Please design the upright end of a water bath rack. It is the rack's foot, its hand-hold and the support for everything between the two ends. We need 2,000 a year.

Datum: bottom middle of the outer face; heights from the bath tray.

- Two shelves, 112 mm wide and flush with your sides, end in flat 304 tabs 103 mm wide and 1 to 1.2 mm thick. The tabs bear on your inner face at heights 47.5 to 61.5 and 64.5 to 78.5 mm.
- Two floor rails rest on your foot, 46 to 56 mm either side of centre, starting 2.5 mm in from the outer face. Only their 0.8 mm lower leg can be joined, and only from below.
- Tube caps, tops at 80.6 mm, lift straight up 6.5 mm in from the outer face.

The hand-hold's top must be 92 to 132 mm up. Loads: 55 N down, 5.4 N lift. Hot water, detergent, ethanol, 121 °C autoclave.

One sheet can be wall, foot and grip, so I laser cut 1 mm 304 and bend it twice on the press brake. Strength does not set the gauge: 55 N over 112 mm² is 0.5 MPa. It is close to the tabs' thickness, which suits spot welding, and it is the same metal.

The foot turns in 13 mm, so each rail overlaps it by 10.5 mm. A 4 mm hole under each rail lets a plug weld reach the lower leg from below. It shares its centre with the foot's 6 mm corner radius, 7 mm in and 50 mm off centre, which leaves 4 mm of metal round it at the corner.

The wall rises to 94 mm, 13 mm above the caps, so fingertips fit over them. The last 8 mm leans in 20 degrees, giving 2.7 mm to hook under. Its edge comes 3.7 mm in, clear of the caps, and tops out at 101.5 mm. The grip's corners are also rounded to 6 mm for the hands.

CAD program (OpenSCAD, mm):

```openscad
// End plate. Origin under the middle of the outer face; ledge and grip point to +x.

$fn = 96;

WIDTH = 112;
SHEET = 1;  // inside bend radii are one thickness
WALL_H = 94;  // to the grip's bend
GRIP = 8;
GRIP_ANGLE = 20;  // leans inward
LEDGE = 13;  // the foot, which carries the floor
CORNER_R = 6;
PLUG_D = 4;  // plug weld hole under each rail's end, concentric with the ledge's corner

eps = 0.01;
bend_r = 2 * SHEET;  // outside
grip_tip = [GRIP * sin(GRIP_ANGLE), WALL_H + GRIP * cos(GRIP_ANGLE)];

function arc(c, r, from, to) =
    [for (a = [from : -2.5 : to]) c + r * [cos(a), sin(a)]];

// One face of the sheet, from ledge to grip, at depth t from the outer face
function face(t) = concat(
    [[LEDGE, t]],
    arc([bend_r, bend_r], bend_r - t, 270, 180),
    arc([bend_r, WALL_H - bend_r * tan(GRIP_ANGLE / 2)], bend_r - t, 180, 180 - GRIP_ANGLE),
    [grip_tip + t * [cos(GRIP_ANGLE), -sin(GRIP_ANGLE)]]
);

module profile() {
    inner = face(SHEET);
    polygon(concat(face(0), [for (i = [len(inner) - 1 : -1 : 0]) inner[i]]));
}

// Waste outside a rounded corner; the sharp corner is at the origin, the sheet towards -x and -y
module corner_waste() {
    linear_extrude(2 * (SHEET + eps), center = true)
        translate([-CORNER_R, -CORNER_R])
            difference() {
                square(CORNER_R + eps);
                circle(CORNER_R);
            }
}

difference() {
    rotate([90, 0, 0])
        linear_extrude(WIDTH, center = true)
            profile();

    for (side = [0, 1]) mirror([0, side, 0]) {
        // ledge corner
        translate([LEDGE, WIDTH / 2, 0])
            corner_waste();

        // grip corner
        translate([grip_tip[0], WIDTH / 2, grip_tip[1]])
            rotate([0, GRIP_ANGLE - 90, 0])
                corner_waste();

        // plug weld hole
        translate([LEDGE - CORNER_R, WIDTH / 2 - CORNER_R, -eps])
            cylinder(d = PLUG_D, h = SHEET + 2 * eps);
    }
}
```
